Right-angle socket body that guides a drive's card onto two rows of springs. Datum: mouth y = 0, inward negative; board top z = 0.
- Card: 1.57 ±0.13 thick, middle near z = 3.05; needs a slot 18.6 wide and 4.4 deep, and a stop.
- Springs: 28 a row at 0.6 pitch, 0.26 wide, arms at z = 1.80 and 4.30.
- Spring block, fitted from behind: y = -10.4 to -7.6, top z = 5.0, but 5.25 at its ends. Rails 0.8 wide reach y = -5.4, outer faces x = ±9.7, z = 1.1 to 3.1. Ramped nubs on top at x = ±2.7, 0.6 wide and high, rear faces at y = -10.4. Solder tails leave below and behind.
- Hold-down tabs, from above at (±10.3, -3.4): 0.4 thick; 2.1 wide above z = 3.05, 1.2 below, barbs 1.5 across.
- Board: 1.05 hole and slot at (±10.2, -9.8), 1.6 deep.
- Push: 60 N. Oven soldering. 20,000 a year.

PPS-GF40 bears the oven and fills thin walls. The mould parts at the card's middle. One slide forms the card's slot, the other the spring block's room.

The slot is 1.8 high at its deep end, so it takes a 1.70 card yet limits how far a tilted card can bend the springs. A chamfered mouth leads the card in, and a 0.85 thick shelf between the rows stops it.

Each spring gets its own slot, 0.36 wide at the rear, with 0.24 ribs between. Behind them the room is open below for the tails.

Six crush ribs bite 0.04 into the block's rails and take up play. The nubs latch in two roof windows, whose rear edges lie at y = -10.4 and take the push that the card puts on the springs.

The tab slots step in at z = 3.05, so the tab's head bears on a ledge; the 1.3 lower slot lets the barbs bite 0.1 a side. A width of 22.8 leaves at least 0.8 outside them. Two 1.0 pegs, 1.2 long, locate the body.

The part in CadQuery (millimetres):

```python
"""Socket housing."""

import math

import cadquery as cq

PLATE_T = 0.4
PEG_D = 1
PEG_L = 1.2
WALL, DRAFT, LEAD_IN, PLAY = 0.8, 0.6, 0.3, 0.1
SOCKET_D = 11.4
SOCKET_W, TAB_X, TAB_SLOT_W = 22.8, 10.3, 0.5  # leaves a wall of 0.8 outside the tabs
CARD_Z = 3.05  # middle of the slot for the drive's 1.57 card
SOCKET_H = 2 * CARD_Z
SLOT_W, SLOT_H, SLOT_D = 18.6, 1.8, 4.4  # its walls stop the card before a beam takes a set
CONTACTS = 28
CONTACT_PITCH = 0.6
ARM_Z = 1.25
UPPER_FRONT, LOWER_FRONT = -8.9, -7.6  # the upper beams are longer, since they take up the card's tolerance
ROOM_W, COMB_D, COMB_H, COMB_SLOT_W, COMB_DRAFT = 17.6, 5.2, 3.9, 0.36, 0.25  # each beam lies in its own slot
RIB_H = 0.7  # ribs stand so far from roof, floor and front wall, and reach the card's slot only at the beams' points
STOP_Z, STOP_T = 2.92, 0.85  # a shelf between the rows, on which the card stops
RAIL_X, RAIL_Z, RAIL_FRONT, CRUSH_R, CRUSH = 9.7, 1.1, -5.4, 0.2, 0.04  # the lower carrier's rails are pressed between six ribs
GATE_ROOM, GATE_H = 0.5, 1  # grooves in the side walls clear the carriers' gate scars
WELD_Z = 3.1
WINDOW_X, WINDOW_Y, WINDOW_W, WINDOW_L = 2.7, -9.8, 1, 1.2
TAB_Y, TAB_L = -3.4, 2.1
STEM_SLOT_L = 1.3
SOCKET_PEG = (10.2, -9.8)


def both_sides(x, y):
    return [(-x, y), (x, y)]


def symmetric(half):
    """A closed outline from its right half."""
    return [*half, *[(-x, y) for x, y in reversed(half)]]


def drafted(width, height, middle, rear, front):
    """A rectangle extruded from rear to front, narrowing as it goes."""
    return (
        cq.Workplane("ZX", origin=(0, rear, middle))
        .rect(height, width)
        .extrude(front - rear, taper=DRAFT)
    )


def card_slot():
    flare = 2 * SLOT_D * math.tan(math.radians(DRAFT))
    front = cq.Workplane("XZ", origin=(0, 0, CARD_Z))
    slot = front.rect(SLOT_W + flare, SLOT_H + flare).extrude(SLOT_D, taper=DRAFT)
    lead_in = front.rect(SLOT_W + 3 * LEAD_IN, SLOT_H + 3 * LEAD_IN).extrude(2 * LEAD_IN, taper=45)
    return slot.union(lead_in)


def carrier_rooms():
    """From the rear: the carriers' room, open below for the tails, seats for the rails, and a slot for each beam."""
    height, middle = SOCKET_H - 2 * WALL, (RAIL_Z + WELD_Z) / 2
    rail, off = (ROOM_W / 2 + PLAY + RAIL_X) / 2, CRUSH_R - CRUSH
    rooms = (
        drafted(ROOM_W, height, CARD_Z, -SOCKET_D, -COMB_D)
        .union(drafted(ROOM_W, 3 * WALL, 0, -SOCKET_D, LOWER_FRONT))
        .union(
            drafted(2 * (RAIL_X + PLAY), WELD_Z - RAIL_Z + 2 * PLAY, middle, -SOCKET_D, RAIL_FRONT + PLAY / 2)
        )
    )
    for x, side, front in ((ROOM_W / 2, 1, UPPER_FRONT), (RAIL_X, -1, LOWER_FRONT)):
        rooms = rooms.union(
            drafted(2 * (x + GATE_ROOM), GATE_H, CARD_Z + side * ARM_Z, -SOCKET_D, front + LEAD_IN)
        )
    comb_slots = (
        cq.Workplane("ZX", origin=(0, -COMB_D, CARD_Z))
        .rarray(1, CONTACT_PITCH, 1, CONTACTS)
        .rect(COMB_H, COMB_SLOT_W)
        .extrude(COMB_D - WALL, taper=COMB_DRAFT)
    )
    stop = (
        cq.Workplane("XZ", origin=(0, -SLOT_D, STOP_Z))
        .rect(ROOM_W, STOP_T)
        .extrude(-LOWER_FRONT - SLOT_D - PLAY, taper=DRAFT)
    )
    # crush ribs under, over and beside each rail
    crush_ribs = (
        cq.Workplane("XZ")
        .pushPoints(
            both_sides(rail, RAIL_Z - off)
            + both_sides(rail, WELD_Z + off)
            + both_sides(RAIL_X + off, WELD_Z - 2 * CRUSH_R)
        )
        .polygon(4, 2 * CRUSH_R)
        .extrude(SOCKET_D)
    )
    return (
        rooms.union(comb_slots)
        .union(drafted(ROOM_W - 2 * PLAY, COMB_H - 2 * RIB_H, CARD_Z, -COMB_D, -WALL - RIB_H))
        .cut(stop)
        .cut(crush_ribs)
    )


def pegs(x, y):
    return (
        cq.Workplane("XY", origin=(0, 0, -PEG_L))
        .pushPoints(both_sides(x, y))
        .circle(PEG_D / 2)
        .extrude(PEG_L)
        .faces("<Z")
        .edges()
        .chamfer(LEAD_IN / 2)
    )


housing = (
    cq.Workplane("XZ")
    .polyline(
        symmetric([(SOCKET_W / 2 - PLAY / 2, 0), (SOCKET_W / 2, CARD_Z), (SOCKET_W / 2 - PLAY / 2, SOCKET_H)])
    )
    .close()
    .extrude(SOCKET_D)
    .cut(card_slot())
    .cut(carrier_rooms())
)

top = cq.Workplane("XY", origin=(0, 0, SOCKET_H))
windows = (
    top.pushPoints(both_sides(WINDOW_X, WINDOW_Y))
    .rect(WINDOW_W, WINDOW_L)
    .extrude(-WALL - PLAY)
)

# a tab's head seats in the upper slot; its barbs bite in the lower
head_slots = (
    top.pushPoints(both_sides(TAB_X, TAB_Y))
    .rect(TAB_SLOT_W, TAB_L + 2 * PLAY)
    .extrude(-CARD_Z, taper=DRAFT)
)
stem_slots = (
    cq.Workplane("XY")
    .pushPoints(both_sides(TAB_X, TAB_Y))
    .rect(PLATE_T + PLAY / 2, STEM_SLOT_L)
    .extrude(CARD_Z)
)

result = housing.cut(windows).cut(head_slots).cut(stem_slots).union(pegs(*SOCKET_PEG))
```
